We need the roof of a bench feeder for loose M3 screws, 400 a year. Datum: y from the outside of the service panel, z from the bench, x from the middle.

It spans the 247.6 mm between two side walls, which will follow your profile and be joined to it for good. It runs back to y = 370 and should shelter the switches and plugs on the service panel. Panel flanges reach z = 213.5 at the front and 243.5 at y = 370. Hopper plates stand up to z = 242 between y = 188 and 314; no 3 mm screw shank may slip over them. From the front flange to y = 150, parts and wires stay below z = 210.

A filling frame, 142 x 113 mm, sits on top from y = 217. Its opening is 108 x 68 mm, corners R4, centred at y = 271. It is held from below by 2.2 mm screws at x = ±65, y = 225 and 322. People put bags of screws on the roof. It's used indoors, in full view.

The roof has two heights to cover, so one sheet with a step does it: z = 215 at the front, 245 over the hopper. That leaves 1.8 mm above the hopper plates, less than a screw's shank.

I use 1.2 mm mild steel, laser cut and folded, because it welds cleanly to the sides, takes paint and needs no tool at 400 a year. The step takes two 65 degree bends with a 1.2 mm inner radius, from y = 155 to 169. It stiffens the sheet across its width, where bags are put down. The front runs 25 mm past the service panel as a hood. Its front edge, the roof's rear edge and the rim of the filling opening come sharp from the laser. Hands pass the front edge to the switches and the rim into the hopper, and the rear edge lies open to them too. So all three are broken by 0.25 mm, top and bottom, before the sheet is painted.

The filling opening and the four frame holes are cut in the flat. The nearest hole is more than 50 mm behind the bend, so folding doesn't distort it. The holes are 2.9 mm for 2.2 mm screws, which lets the frame be lined up with the opening before it is tightened.

CAD program (CadQuery, mm):

```python
"""Cover top."""

import math
import cadquery as cq

WIDTH, LENGTH = 250, 370
SHEET = 1.2
INSIDE = WIDTH / 2 - SHEET
LOW_TOP, HIGH_TOP = 215, 245
STEP_Y, STEP_ANGLE = 155, 65
STEP_TOP_Y = STEP_Y + (HIGH_TOP - LOW_TOP) / math.tan(math.radians(STEP_ANGLE))
HOOD = 25
EDGE_BREAK = 0.25  # on the cut edges that a hand meets, before painting
FRAME_Y0 = 217
FRAME_Y1 = 330
LID_W = 116
LID_Y0 = 233
LID_Y1 = 309
LID_LEDGE = 4
FRAME_SCREWS = [(x, y) for x in (-65, 65) for y in (FRAME_Y0 + 8, FRAME_Y1 - 8)]
CLEARANCE = {2: 2.2, 2.5: 2.9, 3: 3.4, 4: 4.5, 5: 5.5}

COVER_LINE = [(LENGTH, HIGH_TOP), (STEP_TOP_Y, HIGH_TOP), (STEP_Y, LOW_TOP), (-HOOD, LOW_TOP)]
BEND_SHIFT = SHEET * math.tan(math.radians(STEP_ANGLE / 2))
UNDERSIDE = [
    (LENGTH, HIGH_TOP - SHEET),
    (STEP_TOP_Y + BEND_SHIFT, HIGH_TOP - SHEET),
    (STEP_Y + BEND_SHIFT, LOW_TOP - SHEET),
    (-HOOD, LOW_TOP - SHEET),
]
FILL_AT, FILL_SIZE = (0, (LID_Y0 + LID_Y1) / 2), (LID_W - 2 * LID_LEDGE, LID_Y1 - LID_Y0 - 2 * LID_LEDGE)


def bend_edge(point):
    """Selects the edge along X through a corner of the section."""
    return cq.selectors.NearestToPointSelector((0, *point))


# bent sheet; inner bend radius SHEET
top = (
    cq.Workplane("YZ")
    .polyline(COVER_LINE + UNDERSIDE[::-1])
    .close()
    .extrude(INSIDE, both=True)
)
top = top.edges(bend_edge(COVER_LINE[1]) + bend_edge(UNDERSIDE[2])).fillet(2 * SHEET)
top = top.edges(bend_edge(UNDERSIDE[1]) + bend_edge(COVER_LINE[2])).fillet(SHEET)

filling = (
    cq.Workplane("XY", origin=(*FILL_AT, HIGH_TOP))
    .rect(*FILL_SIZE)
    .extrude(-SHEET)
    .edges("|Z")
    .fillet(4)
)
screws = (
    cq.Workplane("XY", origin=(0, 0, HIGH_TOP))
    .pushPoints(FRAME_SCREWS)
    .circle(CLEARANCE[2.5] / 2)
    .extrude(-SHEET)
)
top = top.cut(filling).cut(screws)

rim = top.edges(
    cq.selectors.BoxSelector((-LID_W / 2, LID_Y0, LOW_TOP), (LID_W / 2, LID_Y1, HIGH_TOP + 1))
).filter(lambda e: e.BoundingBox().zlen < 0.1)  # of the filling opening, without its upright corner lines
top = top.edges("|X and (<Y or >Y)").add(rim).chamfer(EDGE_BREAK)

result = top
```
